This part frames the four hot blocks of a dry bath, walls in their well and carries the lid's hinge. Zero is on the bench under the well's centre, x forward, z up, in mm.

The blocks form a group 190.2 x 152.2, top at z 160.2. Below, a sponge strip 6 thick runs between 189 x 151 and 204 x 166, top at z 109.2; press it down 1.5 all round. Outside, the housing's pocket reaches x 114.3 and y ±94.8 with R21.3 front corners, and is open at the rear. Its ledge is at z 150, with a gasket 1 proud along the edge. M3 studs rise 6.2 above the ledge at (±70, ±88.2) and pull you down.

The lid turns on a 4 mm pin at x -118, z 160. Its lugs are 34.5 wide, centred on y ±49. Stop it at 105°, where its heels, 6.5 to 9.5 from the axis, press with up to 170 N in all. Their face lies 0.5 off the axis. Keep the pin from sliding out.

Expect 110 °C, 130 °C in a fault, spills and ethanol. We need 1,000 a year, with cheap tooling.

At 130 °C against the hot zone ABS would soften, so this is 40% glass-filled PPS, injection moulded.

The opening is 191.2 x 153.2 mm, which leaves 0.5 mm round the blocks. A wall with 0.6° of draft, 3 mm thick at the top and 2 mm at its foot, runs down to z 107.7 and so presses the sponge by 1.5 mm. The outer skirt ends at z 150 on the gasket, and four bosses land on the ledge beside it. They have 4 mm holes for M3 inserts.

The hinge bar holds the pin in half grooves, 4.25 mm wide, that open up and down in turn, so the mould needs no slide. Slots 1.4 mm wide at y ±79 leave room for clips on the pin.

Four ribs, 2.4 mm thick, stop the lid. Their faces lean 15° from upright so that the heels land flat at 105°. The 170 N makes about 43 N a rib, or 6 MPa over its 2.4 x 3 mm landing.

The model, in build123d:

```python
"""Deck."""

from functools import cache
from math import atan, degrees, radians, sin, tan
from build123d import *

BASE = (Align.CENTER, Align.CENTER, Align.MIN)
SIDES = (-1, 1)


def slope(angle):
    return tan(radians(angle))


def corners(x, y):
    return [(i * x, j * y) for i in SIDES for j in SIDES]


def at(places, z, turn=Rot()):
    return [Pos(x, y, z) * turn for x, y in places]


LEDGE_Z = 150
RIB = 1.6
DRAFT, SHUT_DRAFT = 0.6, 3.5  # on ribs and bores; where steel shuts on steel
TIES = corners(70, 88.2)
INSERT_D, INSERT_LONG, INSERT_BOSS = 4, 6, 8  # M3 heat-set inserts for the studs
DECK_Z, DECK_T, DECK_REAR, DECK_FRONT, DECK_HALF, DECK_BOW, DECK_R, DECK_EDGE = 160, 2.5, -112, 114, 94.5, 5, 21, 1
BAY, BAY_MOUTH = (191.2, 153.2), 0.5  # four heat blocks and 1 of play
BAY_WALL = 3
HINGE_X = -118
PIN_D = 4
KNUCKLE_R = 4.3
LID_OPEN = 105
BAR_HALF = 91
LUG_Y = 49
LUG_WIDE = 34.5
MID_SLOT = 35
END_SLOT = 79
BAR_RIBS, STOP_RIBS, STOP_T, LUG_PLAY = (11, 30, 68, 84), (45, 53), 2.4, 0.3
HEEL = 9.5
HEEL_PAD = (3, 0.5)
CLIP_D = 7
CLIP_SLOT = 1.4
LUG_IN, LUG_OUT = LUG_Y - LUG_WIDE / 2, LUG_Y + LUG_WIDE / 2
DECK_GROOVES = [(-1, MID_SLOT / 2, 1), (MID_SLOT / 2, LUG_IN, -1), (LUG_OUT, END_SLOT, -1), (END_SLOT, BAR_HALF + LUG_PLAY, 1)]
PIN_SEAT = PIN_D + 0.25
BLOCK = (95, 76, 51)
FOOT_HIGH = 8
CHASSIS_T = 1.2
FLOOR_Z = FOOT_HIGH + CHASSIS_T
PILLAR_HIGH = 70
SPACER_HIGH = 14
PLATE = (200, 162, 12)
HEATER_T = 1.5
PRESSURE_T = 1.5
PAN_T = 1
PAN_Z = FLOOR_Z + PILLAR_HIGH
PRESSURE_Z = PAN_Z + PAN_T + SPACER_HIGH
PLATE_Z = PRESSURE_Z + PRESSURE_T + HEATER_T
BED_Z = PLATE_Z + PLATE[2]
SEAL_SQUEEZE = 1.5


def bowed(rear, front, half, bow, corner):
    """A plan with a bowed front and round front corners."""
    with BuildSketch() as plan:
        with BuildLine():
            Polyline((front - bow, half), (rear, half), (rear, -half), (front - bow, -half))
            ThreePointArc((front - bow, -half), (front, 0), (front - bow, half))
        make_face()
        fillet(plan.vertices().group_by(Axis.X)[-1], corner)
    return plan.sketch


def deck_plan(grow, rear):
    return bowed(rear, DECK_FRONT + grow, DECK_HALF + grow, DECK_BOW, DECK_R + grow)


def bay_plan(grow):
    return RectangleRounded(BAY[0] + 2 * grow, BAY[1] + 2 * grow, 0.6 + grow, mode=Mode.PRIVATE)


def pin_grooves(spans, d=PIN_SEAT):
    # room for the hinge pin: half grooves that open up (1) and down (-1) in turn, so that the mould needs no slide
    with BuildPart() as grooves:
        for y0, y1, way in spans:
            with BuildPart():
                with BuildSketch(Plane((HINGE_X, y0 - 1, DECK_Z), (1, 0, 0), (0, -1, 0))):
                    Circle(d / 2)
                    Polygon((-d / 2, 0), (d / 2, 0), (d / 2 + 0.1, way * 8), (-d / 2 - 0.1, way * 8), align=None)
                extrude(amount=y1 - y0 + 2, dir=(0, 1, 0))
                with BuildSketch(Plane((HINGE_X, (y0 + y1) / 2, DECK_Z - way * d), (1, 0, 0), (0, 0, way))):
                    Rectangle(2 * d, y1 - y0 - 2 * d * slope(SHUT_DRAFT))
                extrude(amount=d + 9, taper=-SHUT_DRAFT, mode=Mode.INTERSECT)
        mirror(about=Plane.XZ)
    return grooves.part


@cache
def make_deck():
    with BuildPart() as bar:
        for y0, y1 in ((0, LUG_IN - LUG_PLAY), (LUG_OUT + LUG_PLAY, BAR_HALF)):
            with BuildSketch(Plane.XZ.offset(-y0)):
                with Locations((HINGE_X, DECK_Z)):
                    Circle(KNUCKLE_R)
                    Rectangle(DECK_REAR + 1 - HINGE_X, DECK_T, align=(Align.MIN, Align.MAX))
            extrude(amount=y0 - y1)
        pad = HINGE_X + HEEL_PAD[1] / sin(radians(LID_OPEN))
        stop = [(down, pad + down * slope(LID_OPEN - 90)) for down in (KNUCKLE_R + 0.2, HEEL)]  # the lid's heels land on these
        for places, thick, shape in ((BAR_RIBS, RIB, [(2, HINGE_X - 1), (9, DECK_REAR - 2)]), (STOP_RIBS, STOP_T, stop)):
            for y in places:
                for down, x in shape:
                    with BuildSketch(Plane.XY.offset(DECK_Z - down)):
                        with Locations((x, y)):
                            Rectangle(DECK_REAR + 1 - x, thick + 0.2 - 2 * down * slope(DRAFT), align=(Align.MIN, Align.CENTER))
                loft()
        with BuildSketch(Plane((HINGE_X - 1.5, END_SLOT, DECK_Z))):
            Rectangle(CLIP_D + 4, CLIP_SLOT)
        extrude(amount=KNUCKLE_R + 1, both=True, taper=-1, mode=Mode.SUBTRACT)
        mirror(about=Plane.XZ)
    under = Plane.XY.offset(DECK_Z - DECK_T)
    with BuildPart() as deck:
        with BuildSketch(Plane.XY.offset(DECK_Z)):
            add(deck_plan(0, DECK_REAR))
        extrude(amount=LEDGE_Z - DECK_Z, taper=DRAFT)
        fillet(deck.faces().sort_by(Axis.Z)[-1].edges().sort_by(Axis.X)[1:], DECK_EDGE)
        with BuildSketch(under):
            add(deck_plan(-DECK_T, DECK_REAR + DECK_T))
        extrude(amount=-10, taper=-DRAFT, mode=Mode.SUBTRACT)
        with BuildSketch(under):
            add(bay_plan(BAY_WALL))
        extrude(amount=BED_Z - SEAL_SQUEEZE - under.origin.Z, taper=DRAFT)
        with BuildSketch(Plane.XY.offset(DECK_Z - DECK_EDGE)) as throat:
            add(bay_plan(0))
        extrude(amount=-BLOCK[2] - 5, taper=-DRAFT, mode=Mode.SUBTRACT)
        extrude(throat.sketch, DECK_EDGE, taper=-degrees(atan(BAY_MOUTH / DECK_EDGE)), mode=Mode.SUBTRACT)
        fillet(deck.faces().sort_by(Axis.Z)[0].edges(), 0.5)
        with BuildSketch(under):
            with Locations(TIES):
                Circle(INSERT_BOSS / 2 + 0.3)
        extrude(amount=LEDGE_Z - under.origin.Z, taper=DRAFT)
        with Locations(at(TIES, LEDGE_Z)):
            Cylinder(INSERT_D / 2, INSERT_LONG + 1.5, align=BASE, mode=Mode.SUBTRACT)
        add(bar.part)
        add(pin_grooves(DECK_GROOVES), mode=Mode.SUBTRACT)
    return deck.part


result = make_deck()
```
